- Turns the left knee of a running robot: it sits on the knee drive's output and pulls a link to the shank.
- Datum: the drive's output face and axis.
- Output: Ø36 pilot 3 mm high, six M6 screws and a 5 mm dowel on a 54 mm circle. A Ø23 sleeve stands 2 mm above the pilot. The bearing's inner ring, bore 70, lies flush and must be clamped within Ø75.
- Link: 15.8 mm thick, centred 26 mm out, its eye 26 mm across, on a 12 f7 × 40 mm pin 50 mm from the axis. It lies at 25° to 158° to the crank, always on the same side.
- A fixed Ø25 journal on the same axis reaches in from the far side, for a 25 × 33 × 10 needle bush.
- The frame's walls stand at 4 and 48 mm; the first has an 81 mm hole.
- Between the walls, a bridge comes within 66 mm of the axis, and a spacer's Ø16 end is centred 53 mm from it. With the link at 25°, the spacer lies 32° from the arm, on the link's side.
- Link force: 6.4 kN in mid-range, 15 kN at 25° and 155°. The drive only creeps on to its hard stop at 158°; at full torque it would pull with 17 kN there.
- Two a year.

With 15 kN acting 26 mm out from the drive's face, and so 30 mm from the middle of its 8 mm wide bearing, a plain arm would tip that bearing with 450 N·m. The crank is therefore a fork, held by the output on one side and by the needle bush on the other.

It is milled from 7075 on both faces and then slotted. The slot is 16 mm wide and leaves two 13 mm cheeks. The link's pin sits 12 mm deep in both, and at 15 kN presses on each with 7,500/(12 × 12) = 52 MPa. Because the link stays on one side, the cheeks can be joined by a bridge on the other, which starts 20 mm from the arm's line, 7 mm clear of the link's eye.

A Ø75 collar passes the wall's hole and clamps the bearing ring. The rest runs from 5 to 47 mm, 1 mm off either wall. With the knee folded, the arm's flank passes the spacer by 1.1 mm. The M6 heads sink into the slot's floor, and six 11 mm holes in the far cheek let the key reach them.

The model, in CadQuery:

```python
"""Knee crank left. z = 0 lies 2 mm behind the drive's output face; the arm lies along X, the bridge on its +Y side."""

from math import acos, cos, radians, sin
import cadquery as cq

LEAD = 0.4  # lead-in chamfer
CLEAR = {3: 3.4, 4: 4.5, 5: 5.5, 6: 6.6}
COUNTERBORE = {3: 6.5, 4: 8, 5: 9.5, 6: 11}
YT2510 = {"bore": 25, "outside": 33, "width": 10}
STUB_SEAT = YT2510["outside"] - 0.015  # drawn cups sit tighter in light alloy
LINK_BUSH = {"bore": 12, "outside": 14, "width": 15}
LEVER_PIN_SEAT = LINK_BUSH["bore"] - 0.06
FACE = 2
INNER_LAND = 75
PILOT_D, PILOT_HEIGHT, OUTPUT_PCD, OUTPUT_SCREWS, DOWEL_ANGLE = 36, 3, 54, 6, 30
CABLE_HOLE = 24
PLATE_IN = 22
KNEE_DRIVE_Y = 28
KNEE_CRANK = 50
KNEE_SLOT = 8
CRANK_BRIDGE = 20
KNEE_GAP = 1  # between either wall and the crank
SHANK_HALF = PLATE_IN - KNEE_GAP
ARM_END = 13


def polar(radius, angle, about=(0, 0)):
    return about[0] + radius * cos(angle), about[1] + radius * sin(angle)


def seat(d, depth):
    """The cutter for a fitting bore with its lead-in, down from z = 0."""
    return (
        cq.Workplane("XZ")
        .polyline([(0, 0), (d / 2 + LEAD, 0), (d / 2, -LEAD), (d / 2, -depth), (0, -depth)])
        .close()
        .revolve(360, (0, 0), (0, 1))
    )


hand = 1

slot, top = KNEE_DRIVE_Y - KNEE_SLOT, KNEE_DRIVE_Y + SHANK_HALF
land = INNER_LAND / 2
tangent = acos((land - ARM_END) / KNEE_CRANK)
pin = (KNEE_CRANK, 0)

arm = (
    cq.Workplane("XY", origin=(0, 0, FACE + 5))
    .moveTo(*polar(land, -tangent))
    .lineTo(*polar(ARM_END, -tangent, pin))
    .threePointArc((KNEE_CRANK + ARM_END, 0), polar(ARM_END, tangent, pin))
    .lineTo(*polar(land, tangent))
    .threePointArc((-land, 0), polar(land, -tangent))
    .close()
    .extrude(top - FACE - 5)
)
gap = cq.Workplane("XY").box(3 * KNEE_CRANK, INNER_LAND, 2 * KNEE_SLOT).translate(
    (0, hand * (CRANK_BRIDGE - land), KNEE_DRIVE_Y)
)
pilot = seat(PILOT_D, PILOT_HEIGHT + 0.5).rotate((0, 0, 0), (1, 0, 0), 180).translate((0, 0, FACE))

result = (
    cq.Workplane("XY", origin=(0, 0, FACE))
    .circle(land)
    .extrude(5)
    .union(arm)
    .cut(gap)
    .cut(pilot)
    # cable hole, dowel and screws of the drive's output
    .copyWorkplane(cq.Workplane("XY", origin=(0, 0, slot)))
    .pushPoints([(0, 0)])
    .hole(CABLE_HOLE, slot - FACE)
    .pushPoints([polar(OUTPUT_PCD / 2, radians(DOWEL_ANGLE))])
    .hole(5.05, slot - FACE)
    .polarArray(OUTPUT_PCD / 2, 0, 360, OUTPUT_SCREWS)
    .cboreHole(CLEAR[6], COUNTERBORE[6], 8, slot - FACE)
    # ways to the screws
    .copyWorkplane(cq.Workplane("XY", origin=(0, 0, top)))
    .polarArray(OUTPUT_PCD / 2, 0, 360, OUTPUT_SCREWS)
    .hole(11, top - slot)
    .cut(seat(STUB_SEAT, SHANK_HALF).translate((0, 0, top)))
    .cut(seat(LEVER_PIN_SEAT, top).translate((KNEE_CRANK, 0, top)))
)
```
